A gearmotor turns a large plastic gear through this small one. The gear has 90 teeth of module 2.5, pressure angle 20° and profile shift −0.3, and its axis is 131.25 mm from the motor's. Measured from the face that the motor is screwed to, its teeth lie from 6 to 14 mm. The shaft is 8 mm thick and 15 mm long, with a flat that leaves 7 mm over its last 12 mm. A 6802 bearing, 15 by 24 by 5 mm, sits from 1.4 to 6.4 mm and must take the side load. The peak torque is 2.5 N m at about 8 rpm, in either direction. The piece must not creep along the shaft. The drive is dry and runs a few minutes a day; 50,000 a year.

The centre distance settles the teeth: 2 × 131.25 / 2.5 − 90 = 15. With so few, a plain tooth would be undercut, so I shift the profile by +0.3, which also matches the gear.

At 2.5 N m the tooth force is 2.5 / 0.01875 = 133 N. Die-cast zinc carries that and comes out of the mould with its teeth and its flatted bore finished.

A hub of 15 mm runs in the bearing, so most of the load goes there and not into the gearbox. The casting's draft leaves the hub up to 0.12 mm loose in the inner ring, so it is glued in. The teeth begin at 6.8 mm, 0.4 mm clear of the bearing's outer ring.

From the front the body is cored out to a 2.5 mm web, which keeps the casting's walls even. One spoke remains for an M3 set screw. It enters in the gap between two teeth and presses on the shaft's flat. The flat carries the torque; the screw only holds the place. Its hole is drilled and tapped after casting.

The part in CadQuery (millimetres):

```python
"""Pinion. In the motor's frame: z = 0 is the face that the motor is screwed to, and z runs toward the shaft's tip. The shaft's flat turns it, a set screw locates it, and its hub runs in the bearing."""

import math
import cadquery as cq


def sind(angle):
    return math.sin(math.radians(angle))


def cosd(angle):
    return math.cos(math.radians(angle))


def tand(angle):
    return math.tan(math.radians(angle))


def polar(radius, angle):
    """x and y about the pinion's axis; angles run counter-clockwise, seen from the shaft's tip."""
    return radius * cosd(angle), radius * sind(angle)


WALL = 2.5
DRAFT, DEEP_DRAFT = 0.6, 1
PLAY = 0.2
MODULE = 2.5
PINION_TEETH = 15
SHIFT = 0.3
BACKLASH = 0.7
PRESSURE = 20
GEAR_W = 8
PINION_RIM_R = 13
PINION_HUB_D = 14
SHAFT_D = 8
SHAFT_OUT = 15
SHAFT_FLAT = 7
SHAFT_FLAT_L = 12
BEARING_BORE = 15
BEARING_W = 5
BEARING_RINGS = (17.9, 18.4)
BEARING_Z = 1.4
PINION_GAP = 0.4  # between the pinion's teeth and the bearing's outer ring
SET_SCREW = (3, 12)


def stud(z, d, h, draft=DRAFT):
    """A drafted round, d across at z, that narrows toward h (downward if h is negative)."""
    return cq.Solid.makeCone(d / 2, d / 2 - abs(h) * tand(draft), abs(h),
                             cq.Vector(0, 0, z), cq.Vector(0, 0, 1 if h > 0 else -1))


def gear_outline(teeth, shift, first, less=0):
    """Involute teeth; first: the angle of one tooth; less: what draft takes off all round."""
    pitch = MODULE * teeth / 2
    base, root, tip = pitch * cosd(PRESSURE), pitch - MODULE * (1.35 - shift) - less, pitch + MODULE * (1 + shift) - less
    involute = lambda a: math.tan(a) - a
    half = lambda r: math.degrees((math.pi / 2 + 2 * shift * tand(PRESSURE)) / teeth - (BACKLASH / 4 + 1.2 * less) / pitch
                                  + involute(math.radians(PRESSURE)) - involute(math.acos(min(base / r, 1))))
    radii = [root + (tip - root) * k / 5 for k in range(6)]
    flanks = [[cq.Vector(*polar(r, first + 360 * k / teeth + s * half(r))) for r in radii[::-s]] for k in range(teeth) for s in (-1, 1)]
    return cq.Wire.assembleEdges([edge for flank, following in zip(flanks, flanks[1:] + flanks[:1])
                                  for edge in (cq.Edge.makeSpline(flank), cq.Edge.makeLine(flank[-1], following[0]))])


PINION_Z = BEARING_Z + BEARING_W + PINION_GAP  # the teeth's rear face, in the motor's frame
SET_SCREW_AT = (SHAFT_FLAT - SHAFT_D / 2 + SET_SCREW[1], 0, PINION_Z + GEAR_W / 2)


def shaft_section(z, off):
    """The motor's 8 mm shaft with its flat, and so much play all round."""
    r, flat = SHAFT_D / 2 + off, SHAFT_FLAT - SHAFT_D / 2 + off
    y = math.sqrt(r**2 - flat**2)
    return (
        cq.Workplane("XY", origin=(0, 0, z))
        .moveTo(flat, y)
        .threePointArc((-r, 0), (flat, -y))
        .close()
        .val()
    )


start, front, hub = BEARING_Z + PINION_GAP, PINION_Z + GEAR_W, BEARING_BORE / 2 - 0.01
ends = [gear_outline(PINION_TEETH, SHIFT, 180, less).moved(cq.Location(cq.Vector(0, 0, z)))
        for z, less in ((PINION_Z, 0), (front, GEAR_W * tand(DRAFT)))]

# a spoke for the set screw
spoke_l, spoke_w, lean = PINION_RIM_R - PINION_HUB_D / 2 + 2, 2 * SET_SCREW[0], GEAR_W * tand(DEEP_DRAFT)
spoke = (
    cq.Workplane("XY", origin=((PINION_RIM_R + PINION_HUB_D / 2) / 2, 0, PINION_Z))
    .rect(spoke_l + 2 * lean, spoke_w + 2 * lean)
    .workplane(offset=GEAR_W)
    .rect(spoke_l, spoke_w)
    .loft(ruled=True)
)

small = hub - (PINION_Z - start) * tand(DRAFT)
journal = (
    cq.Workplane("XZ")
    .polyline([(0, start), (small - 0.5, start), (small, start + 0.5), (hub, PINION_Z), (0, PINION_Z)])
    .close()
    .revolve(360, (0, 0), (0, 1))
)

pinion = (
    cq.Workplane(obj=cq.Solid.makeLoft(ends, True))
    .cut(stud(front, 2 * PINION_RIM_R, WALL - GEAR_W, 2))
    .union(stud(front, PINION_HUB_D, -GEAR_W, -DEEP_DRAFT))
    .union(spoke)
    .union(stud(PINION_Z, BEARING_RINGS[0] - PLAY, -PINION_GAP, 10))
    .union(journal)
)

for end in (start, front):  # the bore is narrowest at the teeth's rear face
    sections = [shaft_section(z, 0.03 + abs(z - PINION_Z) * tand(DRAFT)) for z in (PINION_Z, end)]
    pinion = pinion.cut(cq.Workplane(obj=cq.Solid.makeLoft(sections, True)))

# clears the shaft's round part
pinion = pinion.cut(stud(SHAFT_OUT - SHAFT_FLAT_L + PLAY, SHAFT_D + 0.3, -BEARING_W, -DEEP_DRAFT))

# M3, in a gap between two teeth
set_screw = cq.Workplane("YZ", origin=SET_SCREW_AT).circle(SET_SCREW[0] / 2).extrude(SET_SCREW[1] + 1, both=True)

result = pinion.cut(set_screw)
```
